- A small bright trim for the thigh of a toy robot. It should read as a ribbed metal damper.
- Seat: a flat ABS face, 1.5 mm thick. Datum: the point midway between its two 2 mm holes, which are 7 mm apart along the trim.
- Room on the seat: 3.9 mm to each side of the line of holes, and 7 mm each way along it, where other armour begins.
- It is handled by children indoors, and must stay on against a 50 N pull.
- Each toy has two, so 400,000 a year.

Metal looks are wanted here, not metal strength, so I mould the trim in ABS and chrome it. Its back and pegs are masked, because cement needs bare plastic.

The shape is a slice of a ribbed barrel, 12.5 mm long, with five ribs at 2.5 mm pitch. The crests have a radius of 3.75 mm and the valleys 3.3 mm. I cut the barrel 0.8 mm above its axis instead of through it. The sides then lean in by about 12° where they meet the seat, and the ribs leave the mould without slides. At its foot the trim is 7.3 mm wide, inside the room given.

Two 1.9 mm pegs, 2 mm long, go through the seat and stop the trim from turning. Alone they would take the pull at 50 / (2 x 2.84 mm²) = 8.8 MPa.

The model, in build123d:

```python
"""Thigh trim, drawn about the barrel's axis, which runs along y. The seat is at z = 0.8, with the brief's datum at (0, 0, 0.8); the ribs rise toward +z."""

from build123d import *

PEG = 1.9
TRIM_L = 12.5
TRIM_RIBS = 5
TRIM_PEG = 3.5

pitch = TRIM_L / TRIM_RIBS
with BuildPart() as trim:
    with BuildSketch():
        with BuildLine():
            for k in range(TRIM_RIBS):
                y = k * pitch - TRIM_L / 2
                ThreePointArc((3.3, y), (3.75, y + pitch / 2), (3.3, y + pitch))
            Polyline((3.3, TRIM_L / 2), (0, TRIM_L / 2), (0, -TRIM_L / 2), (3.3, -TRIM_L / 2))
        make_face()
    revolve(axis=Axis.Y)
    split(bisect_by=Plane.XY.offset(0.8))
    with Locations((0, -TRIM_PEG, -1.2), (0, TRIM_PEG, -1.2)):
        Cylinder(PEG / 2, 2.2, align=(Align.CENTER, Align.CENTER, Align.MIN))

result = trim.part
```
